In a gear shaper's stroke drive, oil drips from two trunnion bearings into half-round troughs in the cast base. Each trough is open at its outer end, and this part closes it.

Datum: centre of the trough's round end face.
- End face: flat, radius 99, cut off level 8 mm below the datum. Nothing may rise above that edge.
- Opening to be closed: radius 70, centred 6 mm above the datum.
- An oil fitting 17 mm across passes over the top edge, centred 6 mm above the datum.
- Nothing may stand out past the end face's outline.
- At one of the two troughs, a screwed-on steel channel crosses 9 mm in front of the end face and covers all of it from 45 mm below the datum down.
- Load: oil without pressure, at most 56 mm deep.
- Must come off for cleaning.
- Oil mist, 10 to 40 °C.
- 40 a year.

The plate only holds back a shallow pool of oil, so strength doesn't set its thickness. I use 3 mm S235 sheet, cut by laser, deburred and painted against the damp. With the 5 mm head of an M5 cap screw it stands 8 mm off the end face, which leaves 1 mm to the channel.

The outline follows the end face: a disc of radius 99, cut off 8 mm below its centre. The oil fitting's underside is 2.5 mm below the datum, so it clears the straight edge by 5.5 mm. The plate overlaps the opening by 35 mm at the bottom and by 30 mm at the top corners, which leaves a broad band to seat on. Laid dry, painted sheet on iron lets oil seep out, so I bed the plate on a thin bead of oil-proof sealant that stays soft, run round the opening from one top corner to the other, inside the screws, and renewed after each cleaning. The screws press the bead out to a film, so it takes next to nothing from the gap to the channel.

Four 5.5 mm holes for M5 screws lie in that band at radius 84. Two are near the top corners and two near the bottom, so the edge is held all round. Their centres stay at least 16 mm outside the opening, in solid iron, and 15 mm inside the rim. The plate is the same from both sides, so one piece fits either trough. The channel hides the two lower screws of the plate behind it, so there the channel has to come off before the plate can be taken off for cleaning.

CAD program (OpenSCAD, mm):

```openscad
// Trough plate. It is bedded on soft sealant, run round the opening inside the screws.

$fn = 96;

LOWER_Z = 372;
LEDGE_Z = [335, 358];
TROUGH_R = 99;
TROUGH_DROP = 6;
SHEET_T = 3;
CLEAR = 5.5;  // M5
eps = 0.01;

function polar(radius, angle) = [radius * cos(angle), radius * sin(angle)];

TROUGH_SCREWS = [for (angle = [200, 245, 295, 340]) polar(84, angle)];


// Clearance holes under the heads
module clear(places, diameter, depth) {
    for (place = places)
        translate([place[0], place[1], -eps])
            cylinder(d = diameter, h = depth + 2 * eps);
}

module trough_outline() {
    difference() {
        circle(TROUGH_R, $fn = 360);
        translate([-1.5 * TROUGH_R, LEDGE_Z[1] - LOWER_Z + TROUGH_DROP])
            square([3 * TROUGH_R, 2 * TROUGH_R]);
    }
}


difference() {
    linear_extrude(SHEET_T) trough_outline();
    clear(TROUGH_SCREWS, CLEAR, SHEET_T);
}
```
